- Seals one end of a pleated filter pack, and holds pack, support tube and metal cap together.
- Datum: the flat floor of the cap's ring channel. The channel is 151 mm outside and 7 mm deep in one cap, 8 mm in the other.
- The steel tube, 112 mm outside, stands on the floor. Its first holes begin 17.5 mm up.
- The pack has 132 pleats of 0.5 mm medium between 113 and 149 mm diameter, with its side seam already closed. Its height above the floor can be chosen.
- Up to 15 bar tries to push oil past the pleat ends, and 300 N pulls the cap off the tube.
- Gear oil, -20 to +90 °C.
- Two per element: 3,000 a year.

No cut gasket would follow 132 folds, so the seal has to be poured. Two-part epoxy fills the ring between the 112 mm tube and the channel's 151 mm wall, and the pack is pushed in before it sets.

I fill 6 mm. The shallower channel then keeps 1 mm of rim above the surface, and the tube's holes stay more than 11 mm clear. The pack stands 1 mm off the floor, so epoxy closes the cut ends from below as well, and 5 mm of every pleat is buried.

The pull is a small load. The bond on the tube covers π × 112 × 6 = 2,100 mm², so 300 N gives 0.14 MPa. One depth for both caps means one metered shot.

CAD program (CadQuery, mm):

```python
"""Main potting."""

from math import asin, cos, degrees, radians, sin
import cadquery as cq

CHANNEL_D = 151
TUBE_D = 112
MAIN_D, MAIN_PLEATS = 149, 132
MEDIUM, FOLD_R = 0.5, 0.5  # all layers of a pack as one ply
ROOT_D = TUBE_D + 1
POT_H, POT_UNDER, SEAM_W, SEAM_INSET = 6, 1, 8, 0.05


def rotated(point, angle):
    """A point turned about the z axis, in degrees."""
    c, s = cos(radians(angle)), sin(radians(angle))
    return cq.Vector(point.x * c - point.y * s, point.x * s + point.y * c)


def flank(d, pleats, side):
    """Tip and root end of the first flank, on its dirty face (side 1) or its clean face (-1)."""
    tip = cq.Vector(d / 2 - FOLD_R - MEDIUM, 0)
    root = rotated(cq.Vector(ROOT_D / 2 + FOLD_R + MEDIUM, 0), 180 / pleats)
    lean = degrees(asin((2 * FOLD_R + MEDIUM) / (tip - root).Length))
    normal = rotated((tip - root).normalized(), 90 + lean)
    return tip + normal * (FOLD_R + MEDIUM * (1 + side) / 2), root - normal * (FOLD_R + MEDIUM * (1 - side) / 2)


def seam_edge(d, pleats, side, inset=0):
    """The first flank runs on straight to the pack's outside; a point on it, inset from there."""
    tip, root = flank(d, pleats, side)
    return tip + (tip - root) * ((d / 2 - SEAM_INSET - inset - tip.x) / (tip.x - root.x))


def mirrored(point):
    return cq.Vector(point.x, -point.y)


def pleat_face(d, pleats, side, inset=0):
    """Flanks and folds of one face of the medium, all the way round, closed straight across the seam."""
    tip, root = flank(d, pleats, side)
    pleat = [tip, root] + [rotated(mirrored(p), 360 / pleats) for p in (root, tip)]
    points = [rotated(p, k * 360 / pleats) for k in range(pleats) for p in pleat]
    points[0] = seam_edge(d, pleats, side, inset)
    points[-1] = mirrored(points[0])
    crests = [ROOT_D / 2 + MEDIUM * (1 + side) / 2, d / 2 - MEDIUM * (1 - side) / 2] * pleats

    edges = []
    for i in range(len(points) - 1):
        a, b = points[i], points[i + 1]
        if i % 2 == 0:
            edges.append(cq.Edge.makeLine(a, b))
        else:
            edges.append(cq.Edge.makeThreePointArc(a, (a + b).normalized() * crests[i // 2], b))
    edges.append(cq.Edge.makeLine(points[-1], points[0]))
    return cq.Wire.assembleEdges(edges)


d = MAIN_D
pleats = MAIN_PLEATS

# One sheet folded round the tube, its two ends joined by the seam at +x
sunk = cq.Solid.extrudeLinear(
    pleat_face(d, pleats, 1),
    [pleat_face(d, pleats, -1, SEAM_W)],
    cq.Vector(0, 0, POT_H),
)

bed = (
    cq.Workplane("XY")
    .circle(CHANNEL_D / 2)
    .circle(TUBE_D / 2)
    .extrude(POT_H)
    .cut(cq.Workplane(obj=sunk).translate((0, 0, POT_UNDER)))
)

result = bed
```
